This part is the turning output face of a flat joint motor and ties the load, the bearings and the magnet ring together. z runs from the output face into the motor; mm.
- Load: 12.7 H7 pilot, 10 deep; four M3 on a 25 circle and six M2.5 on a 52 circle, screws entering 3. It brings 280 N, axial or across, 2.7 N m of torque and, at rest, a tilting moment of up to 8 N m besides.
- Bearings: inner rings 15 x 5 at z 5 and z 16, with a loose spacer between.
- End screw: M10 x 1, threaded from z 12.5 to 17.5, with a 12.47 pilot from z 19. Its head clamps the rear ring at z 21.
- Steel ring: bore 55.6, outside 58, z 3 to 17.5.
- 28 magnets, 5 wide, radius 26.25 to 27.75, fronts at z 5, evenly spaced.
- Standing parts: coils from z 4.16 out to radius 24.7, their wire links from z 3.9 near radius 18; bearing tube from z 5.
- Finest turned band: 0.012.

Pilot, journal and ring seat must run true to each other, so face and shaft are one piece of 6061-T6. Shaft, spigot and rim are turned in one chucking. The journal is 15 +0.012/0, and the pilot bore leaves it a wall of 1.15. That is enough: the load's torque bypasses the shaft, and 280 N across the face together with the tilting moment bends it to (280 x 7.5 + 8000) / 161 mm³ = 63 MPa, against a yield of 240.

The shaft ends at z 20.6, 0.4 short of the clamping plane, so the end screw bears on the bearing ring and never on the shaft.

The disc is thick only where threads need it: 3.5 at the hub and 3.2 at the outer circle, with a 1.8 web between to save mass. The outer rim still clears the coils by 0.96.

A 55.64 spigot holds the steel ring 0.04 tight. Its end is milled into 28 gaps of 5.1, which space the magnets with 0.05 of glue on each side and carry torque if the press fit slips.

CAD program (CadQuery, mm):

```python
"""Rotor cap."""

import math
import cadquery as cq

MOTOR_D = 58
CAP_T = 3
FLANGE_REAR = 21
EDGE = 0.5  # the output face's chamfer takes this much off the radius
CAP_BEVEL = 1  # the cap's chamfer runs this far along the rim
SEAM = 0.1  # edge break on each side of a seam
LEAD_IN = 0.3
BORE_D = 12.7  # H7, half-inch pilot for the load
BORE_DEPTH = 10
BORE_CHAMFER = 0.8
INNER_PCD, INNER_COUNT, INNER_THREAD = 25, 4, 3  # screws enter 3 in both patterns
OUTER_PCD, OUTER_COUNT, OUTER_THREAD = 52, 6, 2.5
MOUTH = 0.1  # countersink of a tapped hole, a side
RING_WALL = 1.2
RING_BORE = MOTOR_D - 2 * RING_WALL
PRESS = 0.04  # interference of the ring on its spigot: 130 MPa in the ring at 20 C, 295 at 100 C, and still tight at -20 C
RING_SPIGOT_D, RING_SPIGOT_BORE = RING_BORE + PRESS, 53.6
MAGNET_SEAT, RING_SPIGOT_END = 5, 5.7  # the spigot ends in a comb, which spaces the magnets and through them keys the ring
RIM_BORE, RIM_T = 47, 3.2  # round the outer threads
WEB_T = 1.8
HUB_D, HUB_T = 31, 3.5
POLES = 28
MAGNET_W = 5
GLUE_LINE = 0.05  # behind and beside each magnet
COMB_GAP = MAGNET_W + 2 * GLUE_LINE
SHAFT_D = 15
BEARING_W = 5
JOURNAL_D = SHAFT_D + 0.005  # 15 +0.012/0, the band nearest to k6 that turning holds
SHAFT_SHOULDER_D = 17.5
FRONT_BEARING, REAR_BEARING = 5, FLANGE_REAR - BEARING_W  # front faces of the inner rings
CLAMP_Z = REAR_BEARING + BEARING_W
CLAMP_ROOM = 0.4  # the end screw bears on the rear inner ring, and its head stays this far off the shaft
SHAFT_END = CLAMP_Z - CLAMP_ROOM
SHAFT_THREAD, PILOT_BORE, PILOT_L = 10, 12.5, 2  # M10 x 1, behind an H7 bore that centres the end screw


def polar(radius, angle):
    return radius * math.cos(math.radians(angle)), radius * math.sin(math.radians(angle))


INNER_HOLES = [polar(INNER_PCD / 2, k * 360 / INNER_COUNT) for k in range(INNER_COUNT)]
OUTER_HOLES = [polar(OUTER_PCD / 2, k * 360 / OUTER_COUNT) for k in range(OUTER_COUNT)]


def half_section(corners):
    """The section of a turned piece, from corners (diameter, z) or (diameter, z, chamfer)."""
    vertices = [cq.Vector(c[0] / 2, c[1]) for c in corners]
    points = []
    for i, c in enumerate(corners):
        vertex = vertices[i]
        if len(c) == 3:
            for neighbour in (vertices[i - 1], vertices[(i + 1) % len(vertices)]):
                points.append(vertex + (neighbour - vertex).normalized() * c[2])
        else:
            points.append(vertex)
    return cq.Workplane("XZ").polyline(points).close()


cap = half_section([
    (BORE_D, 0, BORE_CHAMFER), (MOTOR_D - 2 * EDGE, 0), (MOTOR_D, CAP_BEVEL), (MOTOR_D, CAP_T, SEAM),
    (RING_SPIGOT_D, CAP_T), (RING_SPIGOT_D, RING_SPIGOT_END, LEAD_IN), (RING_SPIGOT_BORE, RING_SPIGOT_END),
    (RING_SPIGOT_BORE, RIM_T), (RIM_BORE, RIM_T), (RIM_BORE, WEB_T), (HUB_D, WEB_T), (HUB_D, HUB_T),
    (SHAFT_SHOULDER_D, HUB_T), (SHAFT_SHOULDER_D, FRONT_BEARING), (JOURNAL_D, FRONT_BEARING),
    (JOURNAL_D, SHAFT_END, LEAD_IN), (PILOT_BORE, SHAFT_END, LEAD_IN), (PILOT_BORE, SHAFT_END - PILOT_L),
    (SHAFT_THREAD, SHAFT_END - PILOT_L, MOUTH), (SHAFT_THREAD, BORE_DEPTH), (BORE_D, BORE_DEPTH),
]).revolve(360, (0, 0, 0), (0, 1, 0))

# The comb's gaps, one for each magnet
gaps = (
    cq.Workplane("XY", origin=(0, 0, MAGNET_SEAT))
    .polarArray(RING_SPIGOT_BORE / 2, 0, 360, POLES)
    .rect(MOTOR_D - RING_SPIGOT_BORE, COMB_GAP)
    .extrude(RING_SPIGOT_END - MAGNET_SEAT)
)
cap = cap.cut(gaps)

for holes, thread in ((INNER_HOLES, INNER_THREAD), (OUTER_HOLES, OUTER_THREAD)):
    cap = (
        cap.faces("<Z").workplane(origin=(0, 0, 0))
        .pushPoints(holes)
        .cskHole(thread, thread + 2 * MOUTH, 90, RING_SPIGOT_END)
    )

result = cap
```
